Needed: the underside closure of a steering servo that runs in mud and spray, 20,000 a year. Heights are measured down from its joint with the case.

- The case is 65.6 x 30.6 mm outside at the joint and 61.8 x 26.8 mm inside.
- A rubber cord, 0.8 mm wide and 1 mm high, lies in the joint and wants squeezing by about a fifth.
- Four 2.5 x 45 mm screws at (±28, ±10.5) mm from the middle pass up through the case. They enter the top part 32.5 mm above the joint and must reach at least 8 mm into it. Heads are 4.8 mm across and 2.1 mm high, must not stand out, and must not leak.
- A circuit board lies with its underside 4 mm down. It is 24 mm wide, reaches 29.4 mm from the middle toward the grommet and 23.8 mm the other way, and is notched round the two screws at the grommet's end. Two foam strips, 1.5 mm thick, hold it up and work squeezed by a third.
- A lead grommet sits in the case's end wall, directly on the joint; its inner flange is about 10 mm wide.
- The motor, 24.4 mm across, stands upright on the long centre line, 12.3 mm from the middle and away from the grommet. It reaches 2.3 mm below the joint, and its two tags, soldered through the board, end 4.5 mm down.
- Room below the joint: 10 mm.

The foam sets the depth. Squeezed from 1.5 to 1 mm, it puts the floor's inner face 5 mm below the joint; a 1.5 mm floor makes the cover 6.5 mm deep in all.

I mould it in glass-filled nylon. The outside tapers by 1.5° so that it leaves the cavity easily. A lip 1.2 mm high and 0.8 mm thick enters the case with 0.15 mm of play and locates the cover. The cord's groove lies outside the lip and is 0.78 mm deep, which squeezes the 1 mm cord by 22 %. The rim seats hard beside it, so the screws can't crush the rubber.

Each screw head sits in a pocket 2.6 mm deep and stays below the surface. That leaves 45 - 32.5 - 3.9 = 8.6 mm of screw in the top part. A recess 0.4 mm deep under each head takes a small O-ring with a 0.5 mm cord.

The lip is cut down at one end to clear the grommet's flange.

Where the motor ends, the cover is 24.8 mm wide inside. That leaves 0.2 mm on each side, just more than the lip's 0.15 mm of play, so the lip can't grow thicker inward. The motor's tags end 0.5 mm above the floor, and the board clears the walls and screw bosses by 0.3 mm, but by only 0.2 mm in the rounded corners where they meet.

The model, in CadQuery:

```python
"""Bottom cover. z = 0 is its outside face and z points up into the case: the joint is at z = 6.5, and the top part begins at the top seam, z = 39."""

import math
import cadquery as cq

LENGTH, WIDTH, CORNER_R = 65, 30, 2
DRAFT = 0.5
BOTTOM_SEAM, TOP_SEAM, SEAM_EDGE = 6.5, 39, 0.15
EDGE_R = 0.6
WALL = 1.9
FLOOR = 1.5
RIM = 0.8  # the case parts seat on this rim and on the corner posts; the gasket's groove lies behind it
GASKET_ROOM = 0.78
LIP_T, LIP_H, LIP_PLAY = 0.8, 1.2, 0.15
CASE_SCREW_X, CASE_SCREW_Y, CASE_SCREW_Z, POST_R = 28, 10.5, 2.6, 2.8
CASE_SCREW_D = 2.5
SCREW_SEAL_DEPTH = 0.4
SCREW_SEAL_ROOM = 0.6
LEAD_IN = 0.3
INSIDE_R = 0.5
GROMMET_W = 7.6
GROMMET_FLANGE = 1.1
SLOPE = math.tan(math.radians(DRAFT))
FLARE = (TOP_SEAM - BOTTOM_SEAM) * SLOPE
COVER_GROOVE_Z = BOTTOM_SEAM - GASKET_ROOM
CASE_SEAL_Z = CASE_SCREW_Z + SCREW_SEAL_DEPTH
END_WALL_X = -LENGTH / 2 - FLARE
CORNERS = [(i * CASE_SCREW_X, j * CASE_SCREW_Y) for i in (-1, 1) for j in (-1, 1)]


def drafted(outline, z0, z1, angle=DRAFT):
    """An outline, true at z0, drawn out to z1 and narrowing by the draft."""
    return cq.Workplane(origin=(0, 0, z0)).placeSketch(outline).extrude(z1 - z0, taper=angle)


def plan(inset):
    """The outline of the case at the top seam, moved inward."""
    return (
        cq.Sketch()
        .rect(LENGTH - 2 * inset, WIDTH - 2 * inset)
        .vertices()
        .fillet(max(CORNER_R - inset, 0.8))
        .reset()
    )


def room(inset, post_r):
    """The plan of a room, less the four corner posts."""
    at_walls = ">X or <X or >Y or <Y"
    return (
        cq.Sketch()
        .rect(LENGTH - 2 * inset, WIDTH - 2 * inset)
        .push([(x + math.copysign(WALL, x), y + math.copysign(WALL, y)) for x, y in CORNERS])
        .rect(2 * (post_r + WALL), 2 * (post_r + WALL), mode="s")
        .reset()
        .vertices(f"not ({at_walls})")
        .fillet(post_r)
        .reset()
        .vertices(at_walls)
        .fillet(INSIDE_R + 0.2)
        .reset()
    )


def make_bottom_cover():
    lip_inset, lip_top = WALL + LIP_PLAY - FLARE, BOTTOM_SEAM + LIP_H
    cover = drafted(plan(-FLARE), BOTTOM_SEAM - SEAM_EDGE, 0, angle=3 * DRAFT).faces("<Z").edges().fillet(EDGE_R)
    cover = cover.union(drafted(plan(-FLARE), BOTTOM_SEAM - SEAM_EDGE, BOTTOM_SEAM, angle=45))

    # Lip, gasket groove, room and screw bosses
    lip = drafted(room(lip_inset, POST_R + LIP_PLAY), BOTTOM_SEAM, lip_top, angle=0)
    cover = cover.union(lip.faces(">Z").edges().chamfer(LEAD_IN))
    groove = drafted(plan(RIM - FLARE), COVER_GROOVE_Z, BOTTOM_SEAM, angle=0).cut(
        drafted(plan(lip_inset), COVER_GROOVE_Z, BOTTOM_SEAM, angle=0)
    )
    cover = cover.cut(groove)
    inside = drafted(room(lip_inset + LIP_T, POST_R + LIP_PLAY + LIP_T), lip_top, FLOOR)
    cover = cover.cut(inside.faces("<Z").edges().fillet(INSIDE_R))

    head_r = CASE_SCREW_D + 0.1
    seal_r = CASE_SCREW_D / 2 + SCREW_SEAL_ROOM
    hole_r = (CASE_SCREW_D + 0.25) / 2
    screw_hole = (
        cq.Workplane("XZ")
        .polyline(
            [
                (0, 0),
                (head_r, 0),
                (head_r - CASE_SCREW_Z * math.tan(math.radians(2 * DRAFT)), CASE_SCREW_Z),
                (seal_r, CASE_SCREW_Z),
                (seal_r, CASE_SEAL_Z),
                (hole_r - (BOTTOM_SEAM - CASE_SEAL_Z) * SLOPE, CASE_SEAL_Z),
                (hole_r, BOTTOM_SEAM),
                (0, BOTTOM_SEAM),
            ]
        )
        .close()
        .revolve(360, (0, 0, 0), (0, 1, 0))
    )
    for x, y in CORNERS:
        cover = cover.cut(screw_hole.translate((x, y, 0)))

    # The lip is lowered under the grommet
    half_top = (GROMMET_W + 2 * GROMMET_FLANGE + 1.2) / 2
    half_bottom = half_top - LIP_H * math.tan(math.radians(5))
    notch = (
        cq.Workplane("YZ", origin=(END_WALL_X, 0, 0))
        .polyline(
            [
                (-half_top, lip_top),
                (-half_bottom, BOTTOM_SEAM),
                (half_bottom, BOTTOM_SEAM),
                (half_top, lip_top),
            ]
        )
        .close()
        .extrude(2 * WALL)
    )
    return cover.cut(notch)


result = make_bottom_cover()
```
